Job: a shelf at the waist of a robot's steel column, to which the body covers are fixed. Datum: the body's axis; x to the right, y to the rear.

- Two 30 mm square steel tubes pass through at x ±50, y 45, and must hold it rigidly for good.
- Waist cover above: M4 screws from above at x ±87, y 15.
- Foot of the chest: M4 screws from below at x ±68, y −56.
- A person sensor hangs beneath on M3 screws at x ±22, y −72.
- Two cable looms pass in bushings that snap into 20 mm holes in 4 mm plate, at x ±50, y 12.
- Warm air from the electronics below must rise through.
- Room: 203 mm wide, between two pieces that centre the hip covers, and 205 mm deep, centred at y 5.
- Load: a few kilograms of covers, and a visitor's 30 N push.
- 60 a year.

I weld it to the steel tubes, so it is mild steel, and the bushings settle the thickness at 4 mm. That also gives the cover's M4 and the sensor's M3 screws a thread in the plate itself. The chest's screws pass through 4.5 mm holes.

A plain 200 mm disc, centred at y 5, fits inside the hips and takes in every fixing; the outermost screw holes keep about 6 mm to its edge. The tube openings are 30.4 mm square, a slip fit that still welds well.

What remains is opened for air: a window of 108 × 46 mm in front and one of 48 × 86 mm between the tubes, both with 18 mm corners. A 14 mm bridge stays between them, and about 11 mm beside each tube. That is ample for covers and a 30 N push. Everything is one laser-cut outline, with the threads tapped afterwards.

CAD program (FreeCAD, mm):

```python
"""Waist plate."""

import FreeCAD as App
import Part
from FreeCAD import Vector

LEG_Y = 5
CLEAR = {3: 3.4, 4: 4.5, 5: 5.5, 6: 6.6, 8: 9}                         # clearance holes
GROMMET_HOLE = 20
TUBE, TUBE_WALL, TUBE_X, TUBE_Y = 30, 2, 50, 45
WAIST_D, WAIST_PLATE_T = 200, 4
LOOM_GROMMETS = [(TUBE_X, 12), (-TUBE_X, 12)]
WAIST_SCREWS, SPEAKER_FEET = [(87, 15), (-87, 15)], [(68, -56), (-68, -56)]
PERSON_Y = -72
PERSON_PITCH = 44
PERSON_SCREWS = [(side * PERSON_PITCH / 2, PERSON_Y) for side in (1, -1)]


def rounded_box(x, y, width, depth, radius, height):
    """A box centred on (x, y), standing on z = 0, with rounded upright edges."""
    box = Part.makeBox(width, depth, height, Vector(x - width / 2, y - depth / 2, 0))
    upright = [e for e in box.Edges if e.BoundBox.ZLength > height / 2]
    return box.makeFillet(radius, upright)


def waist_blank(t):
    blank = Part.makeCylinder(WAIST_D / 2, t, Vector(0, LEG_Y, 0))
    cuts = []
    for x in (TUBE_X, -TUBE_X):
        cuts.append(rounded_box(x, TUBE_Y, TUBE + 0.4, TUBE + 0.4, 2 * TUBE_WALL, t))
    for d, places in ((GROMMET_HOLE, LOOM_GROMMETS), (CLEAR[4], SPEAKER_FEET)):
        for x, y in places:
            cuts.append(Part.makeCylinder(d / 2, t, Vector(x, y, 0)))
    for y, size in ((-32, (108, 46)), (48, (48, 86))):      # warm air rises here
        cuts.append(rounded_box(0, y, *size, 18, t))
    return blank.cut(cuts)


def waist_taps():
    return {4: WAIST_SCREWS, 3: PERSON_SCREWS}


t = WAIST_PLATE_T
sheet = waist_blank(t)
holes = waist_taps().items()

for d, places in holes:
    for x, y in places:
        sheet = sheet.cut(Part.makeCylinder(d / 2, t, Vector(x, y, 0)))

result = sheet.removeSplitter()
Part.show(result)
```
